- Holds a small USB adapter board above a robot's deck, under the lidar's platform.
- Datum: the deck's top, X forward, origin below the board's centre.
- The board is 47 × 74 × 2 mm, with 2.6 mm holes at (0, 9) and (0, −20). Parts hang 9 mm below it, and a socket stands 3.5 mm above it.
- The platform's underside is at z = 25.
- The deck is 2 mm aluminium and may be drilled. It has a slot from x = −15 to −7 and y = −74 to −18. Leads dive into it and must not chafe on its front edge.
- Pushing in the USB plug loads the board with up to 35 N along Y, at x = −9.
- Stock screws are 2.2 × 9.5 mm, self-tapping.
- 300 a year, indoors.

Posts, a thin foot and a long strip in one piece would need a mould. At 300 a year I print it in PA12 powder, posts up.

The two posts are 16.5 mm high. That clears the 9 mm parts below, and the socket ends at z = 22, under the platform. Each post has a 1.8 mm pilot right through. A screw from the deck and one from the board each enter 7.5 mm, so their tips do not meet.

The posts are 4.5 mm across. A 35 N push on the plug puts 17.5 N on each along Y. It acts 9 mm beside the posts' line and they stand 29 mm apart, so it also twists the board and puts 35 × 9 / 29 = 11 N on each along X. Together that is 21 N, 15 mm above the foot, for about 35 MPa. That is acceptable for an occasional push.

The foot is 20 × 36 × 1.5 mm, with a round ear, a 5 mm step and a 7.5 mm rib. It runs on as a 5.25 mm strip along the slot, to keep the leads off the edge. A 4.5 mm strip would end at x = −6.75, 0.25 mm short of the slot, and a lead that hangs straight down would rub on the aluminium. This one reaches x = −7.5 and overhangs the edge by 0.5 mm, of which the screws' play in 2.6 mm deck holes can take 0.2 mm. It goes no further, because the board's USB lead is 2.8 mm thick and drops at x = −9, so its near side is at x = −7.6. That leaves 7.5 mm of the slot, so a plug as thick as that or thicker must go through before the stand is screwed on. An 8.5 mm boss takes a third screw at the strip's far end.

CAD program (build123d, mm):

```python
"""Adapter stand."""

from build123d import *

TAPPING_PILOT = 1.8
STAND_H, STAND_POST_D, STAND_HOLES = 16.5, 4.5, [(0, 9), (0, -20)]
FOOT_X, FOOT_Y, FOOT_T, FOOT_R = (-9.5, 10.5), (-24, 12), 1.5, 1
STAND_STEP, STAND_RIB, RIB_EDGE = ((1.5, 9.5), (2, 11.5), 5), ((-9, -4), (-24, 11), 7.5), 0.5  # x, y, height
STAND_EAR_AT, STAND_EAR_D = (-11.5, -8), 7
GUARD_X, GUARD_W = -4.875, 5.25  # the foot runs on as a strip, 0.5 over the slot's edge, which keeps the leads off it
GUARD_BOSS_AT, GUARD_BOSS_H = (-3.5, -68), 8.5
UP = (Align.CENTER, Align.CENTER, Align.MIN)
CUT = Mode.SUBTRACT


def block(x, y, z, mode=Mode.ADD):
    """A box between limits, in the part being built."""
    with Locations((x[0], y[0], z[0])):
        Box(x[1] - x[0], y[1] - y[0], z[1] - z[0], align=Align.MIN, mode=mode)


def drum(d, z0, z1, at=((0, 0),), mode=Mode.ADD):
    """Upright cylinders between two heights, in the part being built."""
    with Locations(*[(x, y, z0) for x, y in at]):
        Cylinder(d / 2, z1 - z0, align=UP, mode=mode)


FOOT_HOLES = [*STAND_HOLES, GUARD_BOSS_AT]

with BuildPart() as stand:
    with BuildSketch() as foot:
        with Locations((FOOT_X[0], FOOT_Y[0])):
            RectangleRounded(FOOT_X[1] - FOOT_X[0], FOOT_Y[1] - FOOT_Y[0], FOOT_R, align=Align.MIN)
        with Locations(STAND_EAR_AT):
            Circle(STAND_EAR_D / 2)
        with Locations((GUARD_X, GUARD_BOSS_AT[1] / 2)):
            SlotCenterToCenter(-GUARD_BOSS_AT[1], GUARD_W, rotation=90)
    extrude(amount=FOOT_T)
    for x, y, high in (STAND_STEP, STAND_RIB):
        block(x, y, (0, high))
        chamfer(stand.edges().filter_by_position(Axis.Z, high, high), RIB_EDGE)
    drum(STAND_POST_D, 0, STAND_H, STAND_HOLES)
    drum(STAND_POST_D, 0, GUARD_BOSS_H, [GUARD_BOSS_AT])
    drum(TAPPING_PILOT, 0, STAND_H, FOOT_HOLES, CUT)  # the posts take a tapping screw from each end

result = stand.part
```
